Background: a hoist's slip clutch gets its grip from one disc spring, and this part holds that spring on the hub.

- The spring pushes with 36.1 kN at its inner edge, 102 in diameter, away from the hub.
- The hub ends in a flat face of 101 diameter. A boss of 68 stands 8.75 out of that face, and a bearing sits against the boss's end.
- Nothing may touch the bearing.
- The spring's fitted height sets the slipping torque. It must come out right without adjustment, and stay so.
- The hub is C45 and may be drilled.
- Oil bath, about 400 rpm, 60 a year.

Nothing is to be adjusted, so the retainer is a flat ring pulled solid against the hub's face; that face then sets the spring's height. It is laser-cut from C45, 8 mm thick, which leaves 0.75 mm to the bearing. Screw heads can't stand out, so the holes are countersunk.

Outside it measures 116, which gives the spring's edge a 7 mm land. The bore of 68.5 slips over the boss.

Ten M6 screws on a circle of 86 share the load at 3.6 kN each. The spring pushes outside that circle, so the ring tries to tip on its inner edge. At worst that raises a screw's load to 3.6 × 16.75 / 8.75 = 6.9 kN, or 343 MPa, which an 8.8 screw stands.

The model, in OpenSCAD:

```openscad
// Clutch retainer.

$fn = 192;

clear_m6 = 6.6;
clutch_boss = 68;
retainer = [116, 8];    // diameter, thickness
retainer_pcd = 86;
retainer_sink = 13.5;
retainer_screws = 10;
eps = 0.01;

module ring(d, count, start = 0) {
    for (k = [0 : count - 1])
        rotate([0, 0, start + 360 * k / count])
            translate([d / 2, 0, 0])
                children();
}

difference() {
    linear_extrude(height = retainer[1])
        difference() {
            circle(d = retainer[0]);
            circle(d = clutch_boss + 0.5);
            ring(retainer_pcd, retainer_screws, 18)
                circle(d = clear_m6);
        }

    // 90 degree countersinks
    ring(retainer_pcd, retainer_screws, 18)
        translate([0, 0, retainer[1] - retainer_sink / 2])
            cylinder(r1 = 0, r2 = retainer_sink / 2 + eps, h = retainer_sink / 2 + eps);
}
```
